Each freezer has two inner doors, one above the other, that keep the cold in while the outer door is open: 3,000 a year. Design the door's body.

Take the hinge axis as zero. The right wall is 4.6 mm to its right and the left wall 601.4 mm to its left. The opening is 644 mm high, from a crossbar to the ceiling. Two hinges are centred 73 and 567 mm above the crossbar. Their flaps, 30 mm high, need a face to be welded to, 4.6 mm left of the axis and reaching 9 mm behind it.

A magnet on the left wall has its poles 31 mm behind the axis, 3.5 to 10.5 mm from that wall. It pulls 30 N on a steel angle welded to the door's free edge; the angle has an 18 mm leg and reaches 16 mm outwards.

Shelves come to 8.4 mm left of the axis and must slide out with the door at 100 degrees. Service is at down to -86 °C, with washing and ethanol.

This door is a light cover, handled with gloves and washed, so I fold a shallow tray from 1 mm 304. It is 578 mm wide and 634 mm high, open to the rear, and weighs about 3.2 kg. The free edge lies 582.6 mm from the axis, so the steel angle covers both magnet poles.

The rim is 24 mm deep. It stiffens the flat face and gives the angle's leg 12 mm of overlap for its welds.

A full rim at the hinge would swing into the shelves' way: at 100 degrees it would reach about 24 mm left of the axis. There the rim is cut down to 8 mm, just the depth that the hinge flaps need, and it rises to full depth 180 mm from the axis. The heel then stands 8.1 mm from the axis, and the edge of the 1.5 mm hinge flap on it 8.3, against 8.4 for the shelves. That is tight, so the hinges must be welded in a jig, and it holds only for a shelf in the middle of its play. This is 1.8 mm to each side, so a shelf that lies to the right comes to 6.6 mm from the axis and catches on the heel or a flap: as drawn, the door misses this need. The flaps must be shortened to reach 6 mm behind the axis, and the heel cut down to 5 mm; the flap's edge then stands 5.4 mm from the axis at 100 degrees, and clears the shelf by 1.2.

The part in FreeCAD (millimetres):

```python
"""Inner door.

x starts at the hinge axis, y at the front face, 1 mm behind the axis,
and z at mid-height, 320 mm above the crossbar.
"""

import math

import FreeCAD as App
import Part
from FreeCAD import Vector

SKIN = 1
LEAF_T = 1.5
LEAF_BORE = 6.2
KNUCKLE = LEAF_BORE / 2 + LEAF_T
INNER_W = 578
INNER_H = 634
INNER_T = 24
INNER_EDGE = -KNUCKLE - INNER_W
INNER_HEEL, INNER_TAPER = 8, 180


def folded(corners, t, sweep):
    """Sheet that lies inside a U of four corners, bent at a radius of one thickness."""
    p0, p1, p2, p3 = corners
    u = (p2 - p1).normalize()
    v = (p0 - p1).normalize()
    c1 = p1 + (u + v) * (2 * t)
    c2 = p2 + (v - u) * (2 * t)
    sides = []
    for depth in (0, t):
        r = 2 * t - depth
        k = r * math.sqrt(0.5)
        sides.append([
            Part.LineSegment(p0 + u * depth, c1 - u * r).toShape(),
            Part.Arc(c1 - u * r, c1 - (u + v) * k, c1 - v * r).toShape(),
            Part.LineSegment(c1 - v * r, c2 - v * r).toShape(),
            Part.Arc(c2 - v * r, c2 + (u - v) * k, c2 + u * r).toShape(),
            Part.LineSegment(c2 + u * r, p3 - u * depth).toShape(),
        ])
    outer, inner = sides
    start = Part.LineSegment(p0 + u * t, p0).toShape()
    end = Part.LineSegment(p3, p3 - u * t).toShape()
    wire = Part.Wire(outer + [end] + inner[::-1] + [start])
    return Part.Face(wire).extrude(sweep)


def tray(xs, ys, zs, t):
    """A pan that is open to +y, with a slit of one thickness at each corner."""
    (x0, x1), (y0, y1), (z0, z1) = xs, ys, zs
    z = z0 + 2 * t
    sides = folded(
        [Vector(x0, y1, z), Vector(x0, y0, z), Vector(x1, y0, z), Vector(x1, y1, z)],
        t,
        Vector(0, 0, z1 - z0 - 4 * t),
    )
    x = x0 + 2 * t
    ends = folded(
        [Vector(x, y1, z1), Vector(x, y0, z1), Vector(x, y0, z0), Vector(x, y1, z0)],
        t,
        Vector(x1 - x0 - 4 * t, 0, 0),
    )
    flanges = [
        Part.makeBox(t, y1 - y0 - 2 * t, z1 - z0 - 2 * t, Vector(x, y0 + 2 * t, z0 + t))
        for x in (x0, x1 - t)
    ]
    return sides.multiFuse([ends] + flanges).removeSplitter()


door = tray((INNER_EDGE, -KNUCKLE), (0, INNER_T), (-INNER_H / 2, INNER_H / 2), SKIN)

relief = Part.makePolygon([
    Vector(0, INNER_HEEL, -INNER_H),
    Vector(0, INNER_T, -INNER_H),
    Vector(-INNER_TAPER, INNER_T, -INNER_H),
    Vector(-2 * KNUCKLE, INNER_HEEL, -INNER_H),
    Vector(0, INNER_HEEL, -INNER_H),
])
door = door.cut(Part.Face(relief).extrude(Vector(0, 0, 2 * INNER_H))).removeSplitter()

result = door
Part.show(result)
```
